In each of the two spring cartridges that balance a palletizing robot's arm, a pull rod of 25.4 mm squeezes two nested coil springs, 93 and 66 mm in outside diameter, by means of this part on its end. The springs bear on it through a plastic flange, 95 mm across and 5 thick, which slides in a plastic-lined tube of 95.6 mm bore; an M16 × 45 screw with a 24 mm head goes into the rod's end and takes the whole load, 3 to 6.3 kN over a stroke of 165 mm, in grease, and 240 are needed a year.

Steel must not touch the plastic lining, so the disc is 92 mm across. It stays 1.8 mm clear of the bore all round and leaves the guiding to the plastic flange, yet it backs almost the full width of the outer spring.

The springs push near the rim while the screw head holds the middle, so the disc bends like a dish. Taking all 6.3 kN at the outer spring's mean radius of 41 mm and the support at 12 mm, the moment round the head is about 2,400 N mm per mm. At 16 mm thick that makes 57 MPa, low enough for a part that is loaded at every stroke.

Those 16 mm also leave 29 mm of the screw in the rod, nearly two diameters. The hole is a plain 17.5 mm clearance. I turn the disc from C45 bar with chamfered edges and leave it bare, as it lives in grease.

The model, in build123d:

```python
"""Piston."""

from build123d import *

LEAD = 0.8  # chamfer of the disc's rim and of its hole, on both faces
CLEAR = {3: 3.4, 4: 4.5, 5: 5.5, 6: 6.6, 8: 9, 10: 11, 12: 13.5, 16: 17.5, 20: 22, 24: 25}
PISTON_T = 16
PISTON_D = 92


def turned(outside, bore=(), sharp=()):
    """The half section of a turned piece from steps (diameter, from, to), with its edges chamfered."""
    points = [(d / 2, z) for d, *ends in outside for z in ends]
    points += [(d / 2, z) for d, *ends in reversed(bore) for z in reversed(ends)] or [(0, outside[-1][2]), (0, outside[0][1])]
    points = [Vector(*p) for k, p in enumerate(points) if p != points[k - 1]]
    corners = []
    for before, p, after in zip(points[-1:] + points, points, points[1:] + points[:1]):
        a, b = p - before, after - p
        size = min(LEAD * (p.Y not in sharp), a.length / 3, b.length / 3)
        corners += [p - a.normalized() * size, p + b.normalized() * size] if p.X and a.normalized().cross(b.normalized()).Z > 0.99 and size > 0.25 else [p]
    return Face(Wire.make_polygon([(p.X, 0, p.Y) for p in corners]))


with BuildPart() as part:
    revolve(turned([(PISTON_D, 0, PISTON_T)], [(CLEAR[16], 0, PISTON_T)]), Axis.Z)

result = part.part
```
